- The lower end stop of a hand-cranked lift: the lift nut lands on its top face.
- It sits on the bottom end of a vertical screw, on a journal 13.98 mm in diameter and 14 mm long, directly under the 20 mm thread. The journal may be cross-drilled.
- The nut has a flat underside and a 20 mm bore.
- It can go on only after the screw has been lowered through the nut. That happens inside a column slot 44 mm wide and open to the front; the slot's rear wall is 24 mm behind the screw's axis. Hand tools reach in, a press doesn't.
- Worst load, downward: 100 N on the 51 mm crank gives 5,100 N mm / (9 mm x tan 12.6°) = 2.5 kN.
- Grease and some emulsion reach it.
- 60 a year.

Nothing can be pressed on inside the slot, so the collar slides on by hand and one M5 cap screw holds it from the front.

The screw passes through the near wall, is threaded through the journal and runs 5 mm on into a hole in the far wall. It is thus loaded in two sections: 2,500 N / (2 x 14.2 mm²) = 88 N/mm². A grub screw that only pressed on the journal would rely on friction.

The collar is turned from C45 and blackened, 31 mm in diameter and 14 mm long, as long as the journal. The nut bears on the ring between 20 and 30 mm: 2,500 / 393 = 6.4 N/mm². In the slot 6.5 mm stay free on each side.

A 10 mm counterbore sinks the screw's head within the 31 mm and leaves 3 mm of wall under it.

The model, in CadQuery:

```python
"""Stop collar. It is fitted in the column's slot, where no press reaches: a cross screw clamps it to the journal and runs on into its far wall.

z runs up the screw's axis from the column's top, 510 above the collar's top face; the front is toward -y."""

import cadquery as cq

THREAD = {5: (0.8, 5.5, 10)}

LIFT_RANGE = (-100, 290)
COLUMN_TOP = 1560
SLOT_Z = (915, 1525)
LIFT_NUT_Z = (1150, 1210, SLOT_Z[1] - LIFT_RANGE[1])  # underside, top of the block, top of the boss
LIFT_END = LIFT_NUT_Z[0] + LIFT_RANGE[0] - COLUMN_TOP
LIFT_COLLAR_D = 31
STOP_COLLAR_Z, STOP_JOURNAL, STOP_COLLAR_GRIP = (LIFT_END - 14, LIFT_END), 14, 3  # the nut lands on this collar

collar = (
    cq.Workplane("XY", origin=(0, 0, STOP_COLLAR_Z[0]))
    .circle(LIFT_COLLAR_D / 2)
    .extrude(STOP_COLLAR_Z[1] - STOP_COLLAR_Z[0])
    .edges("%CIRCLE")
    .chamfer(0.5)
    .faces(">Z")
    .workplane()
    .hole(STOP_JOURNAL)
)

# Clearance hole, with a counterbore
_, hole, counterbore = THREAD[5]
seat = (0, -STOP_JOURNAL / 2 - STOP_COLLAR_GRIP, sum(STOP_COLLAR_Z) / 2)
clearance = cq.Workplane("XZ", origin=seat).circle(hole / 2).extrude(-LIFT_COLLAR_D)
head = cq.Workplane("XZ", origin=seat).circle(counterbore / 2).extrude(LIFT_COLLAR_D / 2)

result = collar.cut(clearance).cut(head)
```
